Under each motor of a spraying drone sits a speed controller, hung from a cast upper housing. Design the lower housing that closes it. Origin: rotor axis at the height of the arm's axis, x outward; the housings split at that height.

- The upper outline is a 45 mm radius about the origin, blending to 24 mm about x = −40.
- The arm is a 35 mm tube that ends at x = −52. Together the housings must clamp it over about 44 mm.
- The upper housing has M4 threads at x = −68 and −88, y = ±22.5.
- An M4 bolt crosses tube and housings vertically at x = −78.
- Motor leads loop down to 17 mm below the split.
- A navigation light with a 13.7 mm body shines down at x = −38.
- The rotor pulls up with 150 N.
- Mist that gets in must get out, and the controller needs air.

Need: 6,000 a year.

The upper housing carries the motor, so this one has two jobs: a lid, and half a clamp. The rotor's pull about the clamp's middle is 150 N × 74 mm = 11 N m, which glass-filled nylon can share. Moulding gives tub, saddle and bosses in one shot.

The tub is 24 mm deep with a 2.2 mm wall, so the lead loops clear its floor. Its sides have 2.5° of draft and its lower edge a 6 mm radius. The saddle is 3 mm thick round the tube. Its face stops 0.4 mm short of the split, so that the screws squeeze the tube before the housings meet.

The tub's hollow cuts into the saddle: alone, this would grip under the tube only from x = −96 to −61, which is 35 mm and not 44. So three ribs carry it on to x = −52. They run along the tube at y = 0 and ±8, 1.5 mm thick at the foot, stand on the tub's floor and are hollowed to the tube's 35 mm. The upper housing's saddle stops at the same place, so its designer is asked for the same three ribs, from x = −61 to −52 and up to its roof.

Four bosses, 10 mm high and 9 mm across, take the clamp screws. A pad between them seats the cross bolt. Washers spread the load at all five, because nylon creeps under a small screw head.

The floor has the 14 mm hole for the light and four slots, 34 × 3 mm, that drain the tub and let air in.

The model, in FreeCAD:

```python
"""Pod bottom. Drawn floor up, as it lies in its mould."""

import math
import FreeCAD as App
import Part
from FreeCAD import Vector

CLEAR = {3: 3.4, 4: 4.5, 5: 5.5}  # clearance holes
SLIT = 0.8  # left between the halves of a clamp
OUTER_D = 35
POD_R, POD_NECK_X, POD_NECK_R = 45, -40, 24
POD_BOTTOM = -24
POD_EDGE_R = 6
POD_WALL = 2.2
POD_DRAFT = 2.5
POD_TUBE_END, POD_CLAMP_END = -52, -96
POD_CLAMP_R = 20.5
POD_RIB_Y, POD_RIB_T = (-8, 0, 8), 1.5  # ribs that carry the saddle on to the tube's end
POD_SCREWS = [(x, y) for x in (-68, -88) for y in (-22.5, 22.5)]
POD_BOSS_D, POD_BOSS_H, POD_BLEND_R = 9, 10, 2.5
POD_BOLT_X, POD_PAD_D, POD_PAD_Z = -78, 10, 21.5  # the cross bolt that sets the rotor's axis upright
LIGHT_X, LIGHT_D = -38, 14


def sin(degrees):
    return math.sin(math.radians(degrees))


def cos(degrees):
    return math.cos(math.radians(degrees))


def tan(degrees):
    return math.tan(math.radians(degrees))


def pod_plan(inset, z):
    """The pod's teardrop, drawn in by inset."""
    big, small = POD_R - inset, POD_NECK_R - inset
    angle = math.degrees(math.acos((POD_R - POD_NECK_R) / POD_NECK_X))
    ax, ay = big * cos(angle), big * sin(angle)
    bx, by = POD_NECK_X + small * cos(angle), small * sin(angle)
    return Part.Wire([
        Part.Arc(Vector(ax, -ay, z), Vector(big, 0, z), Vector(ax, ay, z)).toShape(),
        Part.LineSegment(Vector(ax, ay, z), Vector(bx, by, z)).toShape(),
        Part.Arc(Vector(bx, by, z), Vector(POD_NECK_X - small, 0, z), Vector(bx, -by, z)).toShape(),
        Part.LineSegment(Vector(bx, -by, z), Vector(ax, -ay, z)).toShape(),
    ])


def slot(a, b, radius):
    """A slot's outline around the centres a and b."""
    along = (b - a).normalize() * radius
    across = Vector(-along.y, along.x, 0)
    return Part.Wire([
        Part.Arc(b - across, b + along, b + across).toShape(),
        Part.LineSegment(b + across, a + across).toShape(),
        Part.Arc(a + across, a - along, a - across).toShape(),
        Part.LineSegment(a - across, b - across).toShape(),
    ])


def pod_body(height, inset, edge):
    body = Part.makeLoft([pod_plan(inset, 0), pod_plan(inset + height * tan(POD_DRAFT), height)], True, True)
    return body.makeFillet(edge, [e for e in body.Edges if e.CenterOfMass.z > height - 0.01])


def pod_rib(y, top, depth):
    """A rib that narrows downward from top."""
    outlines = []
    for z, inset in ((top, 0), (top - depth, depth * tan(1))):
        x1, x2 = POD_TUBE_END - 12 + inset, POD_TUBE_END - inset
        y1, y2 = y - POD_RIB_T / 2 + inset, y + POD_RIB_T / 2 - inset
        outlines.append(Part.makePolygon([
            Vector(x1, y1, z), Vector(x2, y1, z), Vector(x2, y2, z), Vector(x1, y2, z), Vector(x1, y1, z)
        ]))
    return Part.makeLoft(outlines, True, True)


def pod_hollow(height, edge):
    """The tub's hollow, which leaves the ribs under the tube standing on the floor."""
    # the ribs end inside the tube's bore, which is cut later
    return pod_body(height, POD_WALL, edge).cut([pod_rib(y, height + 1, 10) for y in POD_RIB_Y])


def pod_clamp():
    """Half of the tube clamp, solid, with its end drafted."""
    x, r = POD_CLAMP_END - 1, POD_CLAMP_R
    outline = Part.Wire([
        Part.Arc(Vector(x, -r, 0), Vector(x, 0, r), Vector(x, r, 0)).toShape(),
        Part.LineSegment(Vector(x, r, 0), Vector(x, -r, 0)).toShape(),
    ])
    clamp = Part.Face(outline).extrude(Vector(POD_NECK_X - x, 0, 0))
    y, top = -r - 1, r + 1
    wedge = Part.makePolygon([
        Vector(x - 1, y, -1),
        Vector(POD_CLAMP_END - tan(2), y, -1),
        Vector(POD_CLAMP_END + top * tan(2), y, top),
        Vector(x - 1, y, top),
        Vector(x - 1, y, -1),
    ])
    return clamp.cut(Part.Face(wedge).extrude(Vector(0, 2 * top, 0)))


def pod_half(height, roof, edge):
    """A tub with half of the tube clamp, its four bosses and the cross bolt's seat, open downward."""
    half = pod_clamp().fuse(pod_body(height, 0, edge)).removeSplitter()
    # the seam where the clamp runs into the tub
    seam = [
        e for e in half.Edges
        if e.CenterOfMass.z > 1
        and all(v.X > POD_CLAMP_END + 5 and abs(math.hypot(v.Y, v.Z) - POD_CLAMP_R) < 0.001 for v in e.Vertexes)
    ]
    half = half.makeFillet(POD_BLEND_R, seam)

    bosses = []
    for y in sorted({y for _, y in POD_SCREWS}):
        outlines = [
            slot(Vector(POD_SCREWS[2][0], y, z), Vector(POD_SCREWS[0][0], y, z),
                 POD_BOSS_D / 2 + 1 - z * tan(POD_DRAFT))
            for z in (0, 3.2)
        ]
        bosses.append(Part.makeLoft(outlines, True, True))
    for x, y in POD_SCREWS:
        bosses.append(Part.makeCone(POD_BOSS_D / 2 + 0.4, POD_BOSS_D / 2, POD_BOSS_H, Vector(x, y, 0)))
    bosses.append(Part.makeCone(POD_PAD_D / 2 + 1, POD_PAD_D / 2, POD_PAD_Z, Vector(POD_BOLT_X, 0, 0)))
    half = half.fuse(bosses).removeSplitter()

    half = half.cut(pod_hollow(height - roof, max(edge - POD_WALL, 1.5)))
    half = half.cut(Part.makeCylinder(
        OUTER_D / 2, POD_NECK_X - POD_CLAMP_END, Vector(POD_NECK_X - 1, 0, 0), Vector(-1, 0, 0)
    ))
    return half.cut(Part.makeBox(160, 100, SLIT / 2 + 1, Vector(-100, -50, -1)))


def pod_floor_ports():
    z = -POD_BOTTOM - 4
    ports = [Part.makeCylinder(LIGHT_D / 2, 8, Vector(LIGHT_X, 0, z))]
    for x in (-15, -5, 5, 15):  # air and drain slots
        outline = slot(Vector(x, -15.5, z), Vector(x, 15.5, z), 1.5)
        ports.append(Part.Face(outline).extrude(Vector(0, 0, 8)))
    return ports


cuts = [
    Part.makeCone(CLEAR[4] / 2 + 0.15, CLEAR[4] / 2, POD_BOSS_H + 2, Vector(x, y, 0))
    for x, y in POD_SCREWS
]
cuts.append(Part.makeCone(CLEAR[4] / 2 + 0.3, CLEAR[4] / 2, POD_PAD_Z, Vector(POD_BOLT_X, 0, 0)))
cuts += pod_floor_ports()

result = pod_half(-POD_BOTTOM, POD_WALL, POD_EDGE_R).cut(cuts)
Part.show(result)
```
